A wearable chair's outer knee hinge turns on one pin, put in from the wearer's side. From the first plate's inner face, it passes 12 mm bores in that plate and a toothed wheel up to 21 mm, a turning bronze bush from 21.1 to 37.5 mm whose bore closes by about 0.02 mm when pressed in, a second fixed plate from 38 to 43 mm, and a loose washer to 45.5 mm. It must centre the fixed parts, keep the stack together and be removable. At worst the bush loads it with 6.1 kN across its axis, when the hinge hits its stop; use is indoors, and ten are needed a year.

The pin is held on both sides of the bush, so it works as a short beam. Taking the supports at the middles of the wheel and the second plate, 6,100 N × 16.3 × 11.2 / 27.5 gives 40.5 N m. On 11.93 mm that is 243 MPa. Tempered 42CrMo4 carries it with room for a hard landing.

I turn it in one piece. The diameter is 0.07 mm under 12, which still leaves running clearance after the bush has closed in.

A 22 mm head, only 3 mm thick, stays low on the wearer's side. The far end needs no thread: a hole across the pin at 47.1 mm takes a 3 mm pin just outside the washer, with 0.1 mm of play. That cannot unscrew as the knee swings, and it drives out for service. The shank ends 4.5 mm beyond the hole's centre, with a 1 mm chamfer.

The model, in CadQuery:

```python
"""Knee pin."""

import cadquery as cq

PLATE = 5
PLAY = 0.1
PRESS = 0.02
SHANK_HALF = 53
FORK_X = 91
KNEE_PIN_D = 12
KNEE_WASHER = (13, 30, 2.5)
KNEE_RUN = 0.07  # the knee pin is this much thinner, since the bush's bore closes as it is pressed in
CROSS_PIN = (3, 36)
CROSS_PIN_X = FORK_X + PLATE + KNEE_WASHER[2] + PLAY + CROSS_PIN[0] / 2


end, r = CROSS_PIN_X + 4.5 - SHANK_HALF, (KNEE_PIN_D - KNEE_RUN) / 2
pin = (
    cq.Workplane("XZ")
    .polyline([(0, -3), (10, -3), (11, -2), (11, 0), (r, 0), (r, end - 1), (r - 1, end), (0, end)])
    .close()
    .revolve(360, (0, 0), (0, 1))
)
cross_hole = (
    cq.Workplane("YZ", origin=(0, 0, CROSS_PIN_X - SHANK_HALF))
    .circle((CROSS_PIN[0] - PRESS) / 2)
    .extrude(KNEE_PIN_D, both=True)
)

result = pin.cut(cross_hole)
```
